Two AAA cells lie side by side in a toy controller's battery bay, 11.5 mm apart and pointing opposite ways. At one end of the bay a single piece must join the plus nub of one to the minus end of the other and carry the second cell's spring.

Use the point midway between the cell axes as datum, seen from the cells with the circuit board up. The nub is at x = 5.75 mm, the minus end at x = -5.75 mm. The bay has a slot open at the bottom, 21 mm wide at y = -5.5 and 20.7 mm at its end, y = 5.3, where it is about 0.54 mm thick. Toward the cells it is open over its middle, 18.9 mm wide at the bottom and 18.6 mm at its end. A passage 3.5 x 1 mm in the middle leads on through a 1.5 mm roof. The cell's body stops about 1.25 mm short of the contact, and its nub may be only 0.8 mm high.

The spring is 4.2 mm outside, of 0.45 mm wire, and pushes with about 5 N. No glue, please. We use 200,000 a year.

One stamped plate does the whole job: 20.5 x 10.6 mm of 0.38 mm steel, nickel plated against corrosion.

On the plus side a pip stands 0.8 mm high, because a 0.8 mm nub would otherwise end short of the plate. On the minus side a drawn collar stands 0.9 mm high. It is about 3.4 mm across, against 3.3 mm inside the spring, so the end coil fits tightly over it. The collar's edge is then flared over that coil, and spring and plate go into the bay as one piece.

Barbs on both edges bite into the slot's sides. They slope toward the board, so they resist being pulled back out. The tab in the middle, 3 mm wide, passes through the roof and is folded over it, which locks the plate for good.

The part in CadQuery (millimetres):

```python
"""Bridge contact."""

from math import pi
import cadquery as cq

BACK = 22
CELL_PITCH = 11.5
BAY_DEPTH = 10.8
BAY_WALL = 1.5
DOOR_T = 1.6
PLATE_T = 0.38
PLATE_W = 9
PLATE_H = 10.6
BARB = 0.3
BARB_L = 1.5
TAB_W, TAB_L, TAB_HOLE, FOLD_R = 3, 7, 1.5, 0.4  # the tab is folded over the bay's roof, which locks the contact in
PIP_D, PIP_H, COLLAR_D, COLLAR_H, PLATE_R = 2.5, 0.8, 3, 0.9, 0.3
LEDGE_Z = DOOR_T - BACK
CEILING_Z = LEDGE_Z + BAY_DEPTH
CELL_Z = CEILING_Z - PLATE_H / 2
TAB_EYE = PLATE_H / 2 + TAB_L - TAB_W / 2
ROOF_Z = CEILING_Z + BAY_WALL
FOLD_Y, FOLD_L = ROOF_Z - CELL_Z, pi / 2 * (FOLD_R + PLATE_T / 2)


def both(points):
    """The right-hand points and their mirror images, in one run."""
    return [*points, *[(-x, y) for x, y in reversed(points)]]


def contact_outline():
    """The contact up to its fold, y toward the board, with a saw-tooth barb on each side."""
    x, y = (PLATE_W + CELL_PITCH) / 2, PLATE_H / 2
    barb = [(x, 0), (x + BARB, 0), (x, BARB_L)]
    return both([(x, -y), *barb, (x, y), (TAB_W / 2, y), (TAB_W / 2, FOLD_Y)])


pip = CELL_PITCH / 2
collar = -CELL_PITCH / 2

contact = (
    cq.Workplane("XY")
    .polyline(contact_outline())
    .close()
    .extrude(PLATE_T)
    .edges("|Z")
    .filter(lambda e: abs(abs(e.Center().y) - PLATE_H / 2) < 0.01)
    .fillet(PLATE_R)
)

# hollow pip
for z, mode in ((PLATE_T, "add"), (0, "subtract")):
    cone = cq.Workplane(obj=cq.Solid.makeCone(PIP_D / 2 + PIP_H, PIP_D / 2, PIP_H, cq.Vector(pip, 0, z)))
    contact = contact.union(cone) if mode == "add" else contact.cut(cone)

# collar, open right through the plate
collar_plane = cq.Workplane("XY", origin=(collar, 0, 0))
contact = contact.union(collar_plane.circle((COLLAR_D + PLATE_T) / 2).extrude(PLATE_T + COLLAR_H))
contact = contact.cut(collar_plane.circle(COLLAR_D / 2).extrude(PLATE_T + COLLAR_H))

# the tab's quarter-turn fold
fold = (
    cq.Workplane("XZ", origin=(0, FOLD_Y, -FOLD_R))
    .moveTo(0, FOLD_R + PLATE_T / 2)
    .rect(TAB_W, PLATE_T)
    .revolve(90, (0, 0, 0), (-1, 0, 0))
)

# the tab's tip, hanging from the fold
tip_start = FOLD_Y + FOLD_L
tip_l = PLATE_H / 2 + TAB_L - tip_start
tip = (
    cq.Workplane("XZ", origin=(0, FOLD_Y + FOLD_R, -FOLD_R))
    .moveTo(0, -tip_l / 2)
    .rect(TAB_W, tip_l)
    .moveTo(0, tip_start - TAB_EYE)  # pilot hole for the stamping tool
    .circle(TAB_HOLE / 2)
    .extrude(-PLATE_T)
    .edges("|Y and <Z")
    .fillet(PLATE_R)
)

result = contact.union(fold).union(tip)
```
